At the rear end of a slide's moving beam, something must carry two rubber buffers that meet the carriage at the end of travel. Please design that plate; we build 300 a year.

Datum is the beam's axis at its end face, x across and z up. The beam is 80 mm square, with M8 threads at (±31, ±32) and two 6 mm pins at (16, 33) and (−16, −33), standing 6 mm proud. The buffers must sit at (±71, 0). They are 23 mm across, with M6 studs 8 mm long. A pair takes 12 J while giving 8.5 mm, and that force pulls the plate off the beam. The machine's mounting face runs 68 mm below the axis and must stay clear. Screw heads should not stand out at the back. It is used indoors.

The buffers set the width: 2 × (71 + 11.5) = 165 mm just backs their full base. The height is 90 mm, set 3 mm low, which covers the beam's end and clears the mounting face by 20 mm.

Taking the buffers as linear springs, the pair peaks at 2 × 12 / 0.0085 = 2.8 kN, or 1.4 kN each. Each pulls 40 mm outside the beam's screws. Across that line, less two 14 mm counterbores, a 16 mm plate sees about 56,000 / 2,650 = 21 MPa, so 6061-T6 is ample.

It is milled from plate in two set-ups and anodised. The M8 heads sink 9 mm into the back and keep 7 mm of plate under them. The pin holes are 7 mm deep and an easy slip fit. The buffer threads are blind and 10 mm deep, enough for the 8 mm stud.

The model, in build123d:

```python
"""Stop plate."""

from build123d import *

PITCH = {5: 0.8, 6: 1.0, 8: 1.25}
TAP_DRILL = {5: 4.2, 6: 5.0, 8: 6.8}
CLEARANCE = {5: 5.5, 6: 6.6, 8: 9.0}
COUNTERBORE = {5: 10.0, 6: 11.0, 8: 14.0}
EDGE = 0.5  # edge break and lead-in
MOUTH = 0.3  # chamfer at a hole's mouth
REAM_STOCK, REAM_RUNOUT = 0.2, 1.5
DOWEL_D, DOWEL_L, DOWEL_IN = 6, 16, 10  # the longer end is pressed in
DOWEL_HOLE = DOWEL_L - DOWEL_IN + 1
PIN_PLAY = 0.02  # where a pin slips in
DOWEL_SLIP = DOWEL_D + PIN_PLAY
PLATE_T, SIDE_T = 16, 18
CARRIAGE_W = 160
SIDE_X = (CARRIAGE_W - SIDE_T) / 2
M8_SINK = 9
PORT_X = 31
PORT_Z = 32
PORTS = [(i * PORT_X, k * PORT_Z) for i in (-1, 1) for k in (-1, 1)]
BEAM_DOWELS = [(16, 33), (-16, -33)]
STOP_W, STOP_H, STOP_DROP = 165, 90, 3
END_CORNER = 2
BUFFER_THREAD = 10
STOP_BUFFERS = [(side * SIDE_X, 0) for side in (-1, 1)]


def at(origin, normal):
    """A place whose z points along normal: a hole there goes in against it."""
    return Plane(origin=origin, z_dir=normal).location


def chamfered_hole(places, d, depth):
    with Locations(*places):
        CounterSinkHole(d / 2, d / 2 + MOUTH, depth, 90)


def tapped_hole(places, d, depth):
    """A blind thread, drilled three pitches deeper."""
    chamfered_hole(places, d, depth)
    with Locations(*places):
        Hole(TAP_DRILL[d] / 2, depth + 3 * PITCH[d])


def reamed_hole(places, d, depth):
    chamfered_hole(places, d, depth)
    with Locations(*places):
        Hole(round(d - REAM_STOCK, 1) / 2, depth + REAM_RUNOUT)


def counterbored_hole(places, d, sink, depth, head=None):
    with Locations(*places):
        CounterBoreHole(CLEARANCE[d] / 2, (head or COUNTERBORE[d]) / 2, sink, depth)


def plate_outline(width, length, corner):
    with BuildSketch() as outline:
        Rectangle(width, length)
        chamfer(outline.vertices(), corner)
    return outline.sketch


def break_rims(part, axis=Axis.Z):
    faces = part.faces().sort_by(axis)
    chamfer(faces[0].edges() + faces[-1].edges(), EDGE)


def end_plate_holes(inward, buffers):
    """The plate's inner face lies at y = 0 and looks along inward."""
    counterbored_hole([at((x, -inward * PLATE_T, z), (0, -inward, 0)) for x, z in PORTS], 8, M8_SINK, PLATE_T)
    reamed_hole([at((x, 0, z), (0, inward, 0)) for x, z in BEAM_DOWELS], DOWEL_SLIP, DOWEL_HOLE)
    tapped_hole([at((x, 0, z), (0, inward, 0)) for x, z in buffers], 6, BUFFER_THREAD)


with BuildPart() as plate:
    extrude(Plane.XZ * Pos(0, -STOP_DROP) * plate_outline(STOP_W, STOP_H, END_CORNER), PLATE_T, dir=(0, -1, 0))
    break_rims(plate, Axis.Y)
    end_plate_holes(1, STOP_BUFFERS)

result = plate.part
```
